This is the lower body half of a toy hexacopter, and it carries everything else. Datum: craft centre, seam at z = 0, tail toward +y, arms every 60° from +x.

- It meets the upper half on a star outline: radius 57.5 mm in the hollows, arms 23.4 mm wide at radius 130, tips at 176.3.
- Each arm's drive has its rotor axis at radius 157.5. It stands on two 3.65 mm posts at radius 144.9, 9.3 to either side, ending at z = -7.2. Its 22.2 mm gear reaches down to -7.7.
- Twelve 1.7 mm screws rise at radii 90 and 131, heads seated at -2.2.
- Six more, for the propeller guards, rise at radius 172.1, heads at the same height.
- Each motor's 4.6 mm pinion turns at radius 144.9, and its shaft reaches down to -9.2. A cover closes the floor under the gears, with two 1.5 mm pegs at radius 149.2, 10.3 to either side. A 1.7 mm screw rises through cover and floor into each of the drive's two posts.
- A 24 x 7 mm lamp lens shows through each arm's floor at radius 110.5. Its 0.8 mm light board rests on the wells of the screws at radii 90 and 131, its top level with the seam.
- A slide switch, 8.6 x 4.4 x 4.5 mm, lies just under the seam from y = 50 to 54.5. Its lever slides 2 mm across and reaches out through the tail wall.
- A 55 x 30 x 13 mm pack enters from below.
- A control board lies at z = 8, with holes at (±13.5, ±20).
- Skids and battery door bear on a plane at -16. Skid screws: (±25.6, ±30.8), each pulled with up to 34 N. Skid pegs, 1.6 mm: (±22, ±29.2).
- The door hangs at x = ±8 on two tabs at the bay's front edge and two hooks at y = 42. An M2 screw at y = 40.2 locks it.
- Rotor lift: 0.63 N each.
- Lowest possible mass, 0 to 35 °C, 50,000 a year.

The shell must be light, survive crashes and locate six drives. I mould it in impact-grade PP with a 0.8 mm wall. Gates at both sides of the battery bay each fill three arms.

The bay is a pocket pushed up from the belly, 74.5 x 32 x 14.4 mm, which leaves room behind the pack for its plugs. Its roof carries four posts for the control board.

Under each rotor the floor lies at -8 and opens to 23.4 mm, so the gear has 0.6 mm all round. Two cups of 3.75 mm bore take the drive's posts with 0.1 mm of play, and a small rib ties each cup to the side wall. Screw heads sit up in wells at -2.2.

Pairs of ribs, about 25 mm long, lead each skid leg's load toward the bay wall. Short ribs rise 1.2 mm past the seam to locate the upper half. Cross ribs in the arms are notched for the leads.

The model, in CadQuery:

```python
"""Lower shell."""

import math
import cadquery as cq

ARMS = 6
ARM_ANGLE = 360 / ARMS
ROTOR_R = 157.5
DRAFT = 1
RIB_DRAFT = 0.7
LEAD_IN = 0.3
WALL = 0.8  # in PP, which fills the long arms at this thickness and springs back from a crash
RIB = 0.7
LOCATOR_H, LOCATOR_INSET, LOCATOR_ROWS = 1.2, 1.3, (1, 4, 9)  # ribs that rise past the seam inside the upper shell
HOLLOW_R, KEEL_R = 57.5, 47  # between two arms: at the seam, at the belly's edge
ARM_ROWS = [
    ((56, 23.4), (48, 15.8), (48.5, 16.6)),
    ((67, 19.7), (61, 10.6), (62, 12.8)),
    ((81, 16.6), (78, 7.8), (79, 10.8)),
    ((100, 13.6), (99, 5.8), (100, 9)),
    ((118, 12), (118, 4.9), (118, 8)),
    ((130, 11.7), (130, 5), (130, 8.2)),
    ((138, 12.8), (138, 6), (138, 10)),
    ((145.5, 15.2), (145.5, 7.2), (145.5, 12.6)),
    ((153.5, 16.2), (152.5, 7.6), (153.5, 13.6)),
    ((161.5, 14.9), (158.5, 7), (161, 12.9)),
    ((168.5, 11.5), (163, 5.4), (167, 10)),
    ((174, 6.4), (166, 3), (171.5, 5.5)),
    ((176.3, 0), (167.2, 0), (173.4, 0)),
]
LOWER_BULGE = (0.05, 0.66)  # a flank's control point, as shares of its run and rise
POD_BOTTOM, BELLY = -8, -16  # underside
UNDERSIDE = [(KEEL_R + 1, BELLY), (67, -12), (86, POD_BOTTOM)]  # radius, height
SKIN_REACH = 185
SHELL_SCREWS = (90, 131)  # along each arm
LOWER_RIBS = (62, 76)
WIRE_NOTCH, WIRE_NOTCH_Z = 7, -4
WELL_D, WELL_BORE, WELL_SEAT = 5.9, 4.1, -2.2  # screw wells
GEAR_WELL_R, PINION_WELL_R = 11.7, 5.8
CUP_D, CUP_BORE, CUP_H = 5.4, 3.75, 1.6  # locate the carrier's two posts, with 0.1 of play
PIP_D = 1.6
PIP_H = 0.4
ARM_PIPS = [(126, 4), (126, -4)]
PILOT = 1.35
CLEAR = 2.0
BOSS_D = 3.8
INSERT_D = 3
INSERT_HOLE_DEPTH = 4.5
PILOT_DEPTH = 7
MODULE = 0.4
PINION_TEETH = 9
GEAR_TEETH = 54
MOTOR_X = -MODULE * (PINION_TEETH + GEAR_TEETH) / 2
LOWER_BUSH_Z = -1.1
BUSH_PROUD = 0.1
PLATE_Z = LOWER_BUSH_Z + BUSH_PROUD
SIDE_SCREWS = [(MOTOR_X, 9.3), (MOTOR_X, -9.3)]
TIP_SCREW = (14.6, 0)
COVER_PEGS = [(-8.3, 10.3), (-8.3, -10.3)]
COVER_PEG_D = 1.5
SKID_X = -43
LEG_ANGLE = 24.2
SKID_SCREW_R, SKID_PEG_R, SKID_PEG_D = 75.2, 71.3, 1.6
LEG_RIB_R, LEG_RIB_L, LEG_RIB_H, LEG_RIB_PITCH = 77, 28, 5.5, 2.8
PACK_L = 55
PACK_Y = -5.5
BAY_W, BAY_FRONT, BAY_REAR, BAY_TOP = 32, -37.5, 37, -1.6
BAY_WINDOWS, BAY_WINDOW = (-28, -14, 0, 14), (22, 11)
LEAD_WINDOW_Y, LEAD_WINDOW = 30.5, (31.2, 11)  # over the pocket behind the pack: the board's lead comes down here
DOOR_T = 1
DOOR_SCREW_Y = 40.2
TAB_X = 8
TAB_W = 6
TAB_L = 2.5
HOOK_Y = 42
HOOK_W = 4
LIGHT_X = sum(SHELL_SCREWS) / 2
LENS_L = 24
LENS_W = 7
STRIP_T = 0.8
BOARD_Z = 8
BOARD_SCREWS = [(x, y) for x in (-13.5, 13.5) for y in (-20, 20)]
SWITCH_L, SWITCH_W, SWITCH_H, SWITCH_Y, SWITCH_TRAVEL, LEVER = 8.6, 4.4, 4.5, 50, 2, (2, 1.5, 4)


def polar(radius, angle, x=0):
    return (x + radius * math.cos(math.radians(angle)), radius * math.sin(math.radians(angle)))


def turn(angle):
    return cq.Location((0, 0, 0), (0, 0, 1), angle)


def on_arms(*spots, x=0):
    """The places (x, y) of one arm, on all six."""
    return [turn(k * ARM_ANGLE) * cq.Location((x + u, v, 0)) for k in range(ARMS) for u, v in spots]


def level(z):
    return cq.Workplane("XY", origin=(0, 0, z))


def placed(shape, places):
    """A copy of the shape at each of the places."""
    return cq.Workplane("XY").pushPoints(places).eachpoint(lambda place: shape.moved(place))


def post(d, z0, z1, draft=RIB_DRAFT):
    """A round post or pin, d across at z0, that narrows toward z1."""
    high = abs(z1 - z0)
    return cq.Solid.makeCone(
        d / 2, d / 2 - high * math.tan(math.radians(draft)), high, cq.Vector(0, 0, z0), cq.Vector(0, 0, z1 - z0)
    )


def block(length, width, z0, z1, draft=RIB_DRAFT):
    """A rib or pocket, length by width at z0, that narrows toward z1."""
    high, way = abs(z1 - z0), math.copysign(1, z1 - z0)
    less = high * math.tan(math.radians(draft))
    wedge = cq.Solid.makeWedge(length, high, width, less, less, length - less, width - less)
    return wedge.moved(cq.Location((-length / 2, way * width / 2, z0), (1, 0, 0), way * 90))


# the underside's fall from the centre to the arm
FALL = cq.Edge.makeSpline(
    [cq.Vector(p) for p in UNDERSIDE], [cq.Vector(1, 0, 0), cq.Vector(1, 0, 0)]
).positions([k / 200 for k in range(201)])


def deck_height(radius):
    return min(FALL, key=lambda p: abs(p.x - radius)).y


def turned(point, angle):
    return cq.Vector((turn(angle) * cq.Location(point)).toTuple()[0])


def flank_lines(inset):
    """Four lines of points round one arm, from the seam to just past the underside's edge, moved in by inset."""
    run, rise = LOWER_BULGE
    hollow = (polar(HOLLOW_R, ARM_ANGLE / 2), polar(KEEL_R, ARM_ANGLE / 2))
    half = [hollow, *((seam, keel) for seam, _, keel in ARM_ROWS)]
    rows = [((a[0], -a[1]), (b[0], -b[1])) for a, b in half] + half[-2::-1]
    ribs = []
    for foot, head in rows:
        a, c = cq.Vector(*foot, 0), cq.Vector(*head, deck_height(math.hypot(*head)))
        ribs.append((a, cq.Vector(a.x + run * (c.x - a.x), a.y + run * (c.y - a.y), rise * c.z), c))
    lines = []
    for t in (0, 0.35, 0.7, 1.05):
        line = [a * (1 - t) ** 2 + b * (2 * t * (1 - t)) + c * (t * t) for a, b, c in ribs]
        ring = [turned(line[-2], -ARM_ANGLE), *line, turned(line[1], ARM_ANGLE)]
        moved = []
        for (a, b, c), before, point, after in zip(ribs, ring, line, ring[2:]):
            along = (point - before).normalized() + (after - point).normalized()
            up = (b - a) * (1 - t) + (c - b) * t if t else cq.Vector(0, 0, -1)
            moved.append(point + along.cross(up).normalized() * inset)
        lines.append(moved)
    return lines


def arm_spline(points, z=None):
    """A curve round one arm, square to both hollows; laid flat at z if that is given."""
    seam = flank_lines(0)[0]
    steps = [0.0]
    for a, b in zip(seam, seam[1:]):
        steps.append(steps[-1] + (b - a).Length)
    speed = math.dist(points[0].toTuple()[:2], points[1].toTuple()[:2]) / steps[1]
    ways = [cq.Vector(*polar(speed, 90 + way * ARM_ANGLE / 2), 0) for way in (-1, 1)]
    if z is not None:
        points = [cq.Vector(p.x, p.y, z) for p in points]
    return cq.Edge.makeSpline(points, ways, parameters=steps, scale=False)


def all_round(*shapes):
    return [
        shape.rotate(cq.Vector(0, 0, 0), cq.Vector(0, 0, 1), k * ARM_ANGLE) for k in range(ARMS) for shape in shapes
    ]


def ring_face(edge):
    """The flat face inside one arm's edge, repeated on all six."""
    return cq.Face.makeFromWires(cq.Wire.assembleEdges(all_round(edge)))


def seam_face(inset):
    return ring_face(arm_spline(flank_lines(inset)[0], 0))


def star(inset):
    """The star-shaped body below the seam: lofted flanks, cut off by the turned underside. Inner ones reach 2 past the seam."""
    lines = flank_lines(inset)
    curves = [arm_spline(line) for line in lines]
    lid, base = arm_spline(lines[-1], BELLY - 5), arm_spline(lines[0], 2 if inset else 0)
    flank = cq.Solid.makeLoft([cq.Wire.assembleEdges([c]) for c in curves])
    walls = [*flank.Faces(), cq.Face.makeRuledSurface(curves[-1], lid)]
    if inset:
        walls.append(cq.Face.makeRuledSurface(base, curves[0]))
    flanks = cq.Solid.makeSolid(cq.Shell.makeShell([*all_round(*walls), ring_face(lid), ring_face(base)]))
    fall = [(r, z + inset) for r, z in UNDERSIDE]
    body = (
        cq.Workplane("XZ")
        .moveTo(0, BELLY + inset)
        .lineTo(*fall[0])
        .spline(fall[1:], tangents=[(1, 0), (1, 0)], includeCurrent=True)
        .lineTo(SKIN_REACH, fall[-1][1])
        .lineTo(SKIN_REACH, 5)
        .lineTo(0, 5)
        .close()
        .revolve(360, (0, 0, 0), (0, 1, 0))
        .rotate((0, 0, 0), (0, 0, 1), ARM_ANGLE / 4)
    )
    return cq.Workplane(obj=flanks).intersect(body)


def lower_body(inset):
    """The lower shell's outside, or what lies inset within it: the star less the battery bay."""
    bay = block(BAY_W + 2 * inset, BAY_REAR - BAY_FRONT + 2 * inset, BELLY - 1, BAY_TOP + inset, DRAFT)
    return star(inset).cut(placed(bay, [(0, (BAY_FRONT + BAY_REAR) / 2)]))


def skid_spots(radius):
    x, y = polar(radius, LEG_ANGLE, SKID_X)
    return [(x, y), (x, -y), (-x, -y), (-x, y)]


def tab_notches():
    """The two gaps in the bay's front wall through which the door's tabs reach over the floor."""
    notch = block(TAB_W + 1.2, 4, BAY_TOP + WALL + 1, BELLY + WALL, DRAFT)
    return placed(notch, [(x, BAY_FRONT - 0.5) for x in (-TAB_X, TAB_X)])


LEGS = [cq.Location((SKID_X, 0, 0)) * turn(way * LEG_ANGLE) for way in (1, -1)]

wells, tips = on_arms(*[(x, 0) for x in SHELL_SCREWS]), on_arms(TIP_SCREW, x=ROTOR_R)
bosses, cups, floor = skid_spots(SKID_SCREW_R), on_arms(*SIDE_SCREWS, x=ROTOR_R), POD_BOTTOM + WALL

cradle = (  # for the switch
    placed(
        block(RIB + 0.4, 10, BELLY, -0.5),
        [(way * (SWITCH_L + RIB + 0.4) / 2, SWITCH_Y + 3) for way in (-1, 1)],
    )
    .add(placed(block(RIB + 0.4, 8, BELLY, -SWITCH_W), [(way * SWITCH_L / 4, SWITCH_Y + 3) for way in (-1, 1)]))
    .add(placed(block(SWITCH_L + 1, RIB + 0.4, BELLY, -SWITCH_W + 1.2), [(0, SWITCH_Y - 0.15 - RIB / 2)]))
    .add(
        placed(
            block(RIB + 0.2, 4.2, BELLY / 2, -0.5),
            [(way * (SWITCH_L - 2 * RIB - 0.4) / 2, SWITCH_Y + SWITCH_H + 2.15) for way in (-1, 1)],
        )
    )
)

rib = cq.Workplane(obj=block(RIB + 0.3, 44, BELLY, WIRE_NOTCH_Z / 2)).cut(
    cq.Workplane(obj=block(6, WIRE_NOTCH + 1, 0, WIRE_NOTCH_Z, 10))
)

cup_ribs = on_arms(*[(x, y + math.copysign(CUP_D / 2 + 0.5, y)) for x, y in SIDE_SCREWS], x=ROTOR_R)
leg_ribs = [
    turn(half) * leg * cq.Location((LEG_RIB_R, way * LEG_RIB_PITCH / 2, 0))
    for half in (0, 180)
    for leg in LEGS
    for way in (-1, 1)
]
locators = on_arms(*[(x, way * (y - 1)) for x, y in (ARM_ROWS[row][0] for row in LOCATOR_ROWS) for way in (1, -1)])

room = (
    lower_body(WALL)
    .cut(placed(post(WELL_D + 0.1, POD_BOTTOM, -STRIP_T), wells))
    .cut(placed(post(WELL_D, POD_BOTTOM, PLATE_Z), tips))
    .cut(
        placed(
            block(WELL_D, WELL_D - 0.4, POD_BOTTOM, PLATE_Z),
            on_arms((TIP_SCREW[0] + WELL_D / 2, TIP_SCREW[1]), x=ROTOR_R),
        )
    )
    .cut(placed(rib.val(), on_arms(*[(x, 0) for x in LOWER_RIBS])))
    .cut(placed(post(BOSS_D + 0.2, BELLY, BELLY + PILOT_DEPTH), bosses))
    .cut(placed(post(2 * INSERT_D + 0.2, BELLY, BELLY + INSERT_HOLE_DEPTH + WALL), [(0, DOOR_SCREW_Y)]))
    .cut(placed(post(CUP_D, POD_BOTTOM, floor + CUP_H), cups))
    # joins each cup to the wall
    .cut(placed(block(RIB, CUP_BORE, POD_BOTTOM, floor + CUP_H), cup_ribs))
    # lead each leg's load into the bay's wall
    .cut(placed(block(LEG_RIB_L, RIB + 0.1, BELLY, BELLY + LEG_RIB_H), leg_ribs))
    .cut(placed(block(RIB + 0.4, 4, BELLY, LOCATOR_H), locators))
    .cut(cradle)
)

shell = (
    lower_body(0)
    .union(cq.Workplane(obj=cq.Solid.extrudeLinear(seam_face(LOCATOR_INSET), cq.Vector(0, 0, LOCATOR_H))))
    .cut(room)
    .union(placed(post(BOSS_D + 0.1, BAY_TOP + WALL, BOARD_Z), BOARD_SCREWS))
    # the pack's end stops
    .union(
        placed(
            block(8, RIB + 0.2, BAY_TOP, BAY_TOP - 4),
            [(u * (BAY_W - 8) / 2, PACK_Y + v * (PACK_L + 2) / 2) for u in (-1, 1) for v in (-1, 1)],
        )
    )
    .cut(level(POD_BOTTOM).pushPoints(on_arms((ROTOR_R, 0))).circle(GEAR_WELL_R).extrude(WALL))
    .cut(level(POD_BOTTOM).pushPoints(on_arms((ROTOR_R + MOTOR_X, 0))).circle(PINION_WELL_R).extrude(WALL))
    .cut(level(POD_BOTTOM).pushPoints(cups).circle(CLEAR / 2).extrude(WALL))
    .cut(
        level(POD_BOTTOM)
        .pushPoints(on_arms(*COVER_PEGS, x=ROTOR_R))
        .circle(COVER_PEG_D / 2 + 0.05)
        .extrude(WALL)
    )
    .cut(level(POD_BOTTOM).pushPoints(on_arms((LIGHT_X, 0))).slot2D(LENS_L + 0.3, LENS_W + 0.3).extrude(WALL))
    .cut(placed(post(CUP_BORE, floor, floor + CUP_H, -DRAFT), cups))
    .cut(placed(post(CUP_BORE + 0.5, floor + CUP_H, floor + CUP_H - LEAD_IN, 45), cups))
    .union(
        placed(
            post(PIP_D, POD_BOTTOM, POD_BOTTOM - PIP_H, 30),
            [turn(k * ARM_ANGLE) * cq.Location((x, y, 0)) for k in range(1, ARMS, 2) for x, y in ARM_PIPS],
        )
    )
    .cut(placed(post(WELL_BORE + 0.15, POD_BOTTOM - 1, WELL_SEAT), wells + tips))
    .cut(level(POD_BOTTOM).pushPoints(wells + tips).circle(CLEAR / 2).extrude(-2 * POD_BOTTOM))
    .cut(
        level(BAY_TOP)
        .pushPoints([(0, y) for y in BAY_WINDOWS])
        .rect(*BAY_WINDOW)
        .extrude(WALL)
        .edges("|Z")
        .fillet(2)
    )
    .cut(level(BAY_TOP).center(0, LEAD_WINDOW_Y).rect(*LEAD_WINDOW).extrude(WALL).edges("|Z").fillet(1))
    # slots for the door's hooks
    .cut(
        level(BELLY)
        .pushPoints([(x, HOOK_Y + (DOOR_T + TAB_L) / 2) for x in (-TAB_X, TAB_X)])
        .rect(HOOK_W + 0.6, DOOR_T + TAB_L + 0.4)
        .extrude(WALL)
    )
    .cut(level(BELLY).center(0, DOOR_SCREW_Y).circle(INSERT_D / 2).extrude(INSERT_HOLE_DEPTH))
    .cut(tab_notches())
    # notch for the switch's lever
    .cut(
        placed(
            block(
                LEVER[0] + SWITCH_TRAVEL + 1.4,
                2 * (HOLLOW_R - SWITCH_Y - SWITCH_H),
                2,
                -(SWITCH_W + LEVER[1] + 1) / 2,
                2,
            ),
            [(0, HOLLOW_R)],
        )
    )
    .cut(level(BELLY).pushPoints(bosses).circle(PILOT / 2).extrude(PILOT_DEPTH - WALL))
    .cut(level(BELLY).pushPoints(skid_spots(SKID_PEG_R)).circle(SKID_PEG_D / 2 + 0.1).extrude(WALL))
    .cut(level(BOARD_Z).pushPoints(BOARD_SCREWS).circle(PILOT / 2).extrude(-PILOT_DEPTH))
)

result = shell
```
